On a router's ball screws, a part is needed on each side of the bearing pair, to pass the clamping force to the inner rings and give a shaft seal something to run on. The same part should serve both sides. It sits on a 10 mm journal, against an inner ring 15.1 mm across. The seal is for a 14 mm shaft; measured from the bearing's face, its lip touches at 1.0 to 1.6 mm on one side and at 4.0 to 4.6 mm on the other.

On the driven side the housing ends 5 mm beyond the bearing. An M10x1 lock nut, 7 mm thick, must stay outside it, on a thread that runs from 3 to 15 mm beyond the bearing. On the other side the screw's 12 mm shoulder will be cut to suit your part. Peak thrust is 2,900 N, at up to 700 rpm, among fine dust and some damp. We need 30 a year.

This is a plain ring, and each size answers one neighbour. The outside is 14 mm for the seal, which also keeps it on the inner bearing ring. At 6 mm long it carries the lip in both positions, and holds the lock nut 1 mm clear of the housing while the nut still has its full thread.

The bore is 10.1 mm. It has to slip over the M10 thread, and the 0.1 mm of play lets the ring sit at most 0.05 mm off centre, which a rubber lip follows.

The tightest contact is on the screw's shoulder, between 10.1 and 12 mm: 33 mm², so 2,900 N gives 88 MPa, on top of the lock nut's own clamping. I turn it from 303 stainless and ream the bore. 303 cuts freely and doesn't rust under the lip as plain steel would. The lip rubs at only π × 14 × 11.7 = 0.5 m/s, so I leave the ring unhardened.

Both outer edges have a chamfer of 0.5 mm at 45°, as sharp ones can cut the lip when the ring is pushed through the seal. The chamfer ends 0.5 mm short of the nearest lip, and leaves end faces 13 mm across, still wider than the screw's shoulder.

The model, in build123d:

```python
"""Small spacer."""

from collections import namedtuple
from build123d import *

End = namedtuple("End", "journal bearing spacer stub")
SMALL_END = End(10, 26, 14, 8)
SPACER_L = 6
SPACER_PLAY = 0.1
LEAD_IN = 0.5  # chamfer that spares the seal's lip
UP = (0, 0, 1)
CUT = Mode.SUBTRACT
BASE = (Align.CENTER, Align.CENTER, Align.MIN)


def facing(origin, z_dir, x_dir=None):
    return Location(Plane(origin, x_dir=x_dir, z_dir=z_dir))


def rod(d, span, at=(0, 0, 0), way=UP, mode=Mode.ADD):
    with Locations(facing(at, way) * Pos(0, 0, span[0])):
        Cylinder(d / 2, span[1] - span[0], align=BASE, mode=mode)


outside = SMALL_END.spacer
inside = SMALL_END.journal + SPACER_PLAY
length = SPACER_L

with BuildPart() as part:
    rod(outside, (0, length))
    chamfer(part.edges().filter_by(GeomType.CIRCLE), LEAD_IN)
    rod(inside, (0, length), mode=CUT)

result = part.part
```
